Small gear for the motor shaft of a toy quadcopter's rotor drive. Four per aircraft, 800,000 a year, at a toy's price.

Datum: front face of the motor can, on the shaft's axis, z towards the shaft's end, mm.

- Motor shaft: plain, 1.0 across, ending at z 4.2. A bearing boss 2.6 across stands to z 0.6.
- Mating wheel: acetal, 31 teeth, module 0.3, 20°, profile shift -0.35, axis 6.15 away, teeth from z 1.55 to 3.55.
- Reduction wanted: 3.1 to 1.
- The motor, with this gear already on it, is pushed up through a hole 4.4 across. The wheel is then lowered into mesh along its axis, by hand and unseen.
- Torque 1.4 mN m at most; up to 43,400 rpm.
- It must not creep along or turn on the shaft. Unlubricated, indoors.

The ratio asks for 31 / 3.1 = 10 teeth. So few would be weak at the root, so the profile is shifted by +0.35, which matches the wheel and keeps the 6.15 mm centres. The tip circle is 3.75 mm and passes the 4.4 mm hole.

Moulded acetal runs dry and costs little in such numbers. A plain press bore would stretch the thin rim, only about 0.65 mm thick under the teeth. Four small ribs grip the shaft instead, 0.92 mm across their crests, and yield before the gear does.

The bore is blind and 3.1 mm deep. It stops on the shaft's end, so every gear sits at the same height, 0.5 mm clear of the motor's boss. The teeth run from z 1.1 to 4.8, past the wheel at both ends, and their last 0.4 mm is pointed so that the wheel finds its way in.

The part in CadQuery (millimetres):

```python
"""Pinion."""

from math import acos, cos, pi, radians, sin, tan
import cadquery as cq

GRIP = 0.08
LEAD_IN = 0.3
POD_FOOT = 19.5
CRUSH_W = 0.22
CRUSH_ROOM = 0.06
MODULE = 0.3
PINION_TEETH = 10
SHIFT, BACKLASH, DEDENDUM, PRESSURE_ANGLE = 0.35, 0.09, 1.4, 20
POINT_L, POINT_LAND, POINT_DROP = 0.4, 0.12, 0.15  # the teeth are pointed at the end that slides into mesh
PINION_Z = 20.6
PINION_H = 3.7
MOTOR_SHAFT_D = 1
MOTOR_SHAFT_L = 4.2


def mouth(d, z, way):
    """The lead-in of a bore that opens at z; way is +1 if it opens upward."""
    depth = 1.5 * LEAD_IN
    tip = (d - LEAD_IN) / 2
    return cq.Workplane(obj=cq.Solid.makeCone(tip + depth, tip, depth, cq.Vector(0, 0, z), cq.Vector(0, 0, -way)))


def ribbed_seat(d, ribs, z0, z1):
    """A short bore, less the crush ribs that grip a pin of diameter d; they yield before the hub does."""
    plane = cq.Workplane("XY", origin=(0, 0, z0))
    room = plane.circle((d + CRUSH_ROOM) / 2).extrude(z1 - z0)
    crush = (
        cq.Workplane("XY", origin=(0, 0, z0))
        .polarArray(d / 2, 180 / ribs, 360, ribs)
        .rect(0.3, CRUSH_W)
        .extrude(z1 - z0)
    )
    core = cq.Workplane("XY", origin=(0, 0, z0)).circle((d - GRIP) / 2).extrude(z1 - z0)
    return room.cut(crush).union(core)


def teeth(count, shift, z, pointed=False):
    """An involute gear's outline, with a tooth on +x; pointed gives what is left of it at the teeth's pointed end."""
    pitch, angle = MODULE * count / 2, radians(PRESSURE_ANGLE)
    base, root = pitch * cos(angle), pitch - MODULE * (DEDENDUM - shift) - pointed * POINT_DROP / 3
    tip = pitch + MODULE * (1 + shift - 0.1 * (shift > 0)) - pointed * POINT_DROP
    involute = lambda r: tan(acos(base / r)) - acos(base / r)
    flank = lambda r: (MODULE * (pi / 2 + 2 * shift * tan(angle)) - BACKLASH / 2) / (2 * pitch) + involute(pitch) - involute(max(r, base))
    half = lambda r: POINT_LAND / (2 * r) if pointed else flank(r)
    polar = lambda r, a: (r * cos(a), r * sin(a))
    radii = [root, *(base + (tip - base) * k / 4 for k in range(5))]
    outline = cq.Workplane("XY", origin=(0, 0, z)).moveTo(*polar(root, -half(root)))
    for k in range(count):
        mid, step = 2 * pi * k / count, 2 * pi / count
        rise, fall = [polar(r, mid - half(r)) for r in radii], [polar(r, mid + half(r)) for r in radii[::-1]]
        outline = (
            outline.spline(rise[1:], includeCurrent=True)
            .threePointArc(polar(tip, mid), fall[0])
            .spline(fall[1:], includeCurrent=True)
            .threePointArc(polar(root, mid + step / 2), polar(root, mid + step - half(root)))
        )
    return outline.close().val()


def gear(count, shift, square, pointed):
    """A toothed blank, from the height of its square end to that of its pointed one."""
    full = pointed + (POINT_L if square > pointed else -POINT_L)
    sections = [teeth(count, shift, square), teeth(count, shift, full), teeth(count, shift, pointed, True)]
    return cq.Workplane(obj=cq.Solid.makeLoft(sections, True))


def make_pinion():
    """Its bore is blind, and stops on the end of the motor's shaft.

    z = 0 is the gear's open end, 1.1 above the front face of the motor's can.
    PINION_Z and POD_FOOT are the heights of that end and that face in the aircraft.
    """
    return (
        gear(PINION_TEETH, SHIFT, 0, PINION_H)
        .cut(ribbed_seat(MOTOR_SHAFT_D, 4, 0, POD_FOOT + MOTOR_SHAFT_L - PINION_Z))
        .cut(mouth(MOTOR_SHAFT_D - 0.2, 0, -1))
    )


result = make_pinion()
```
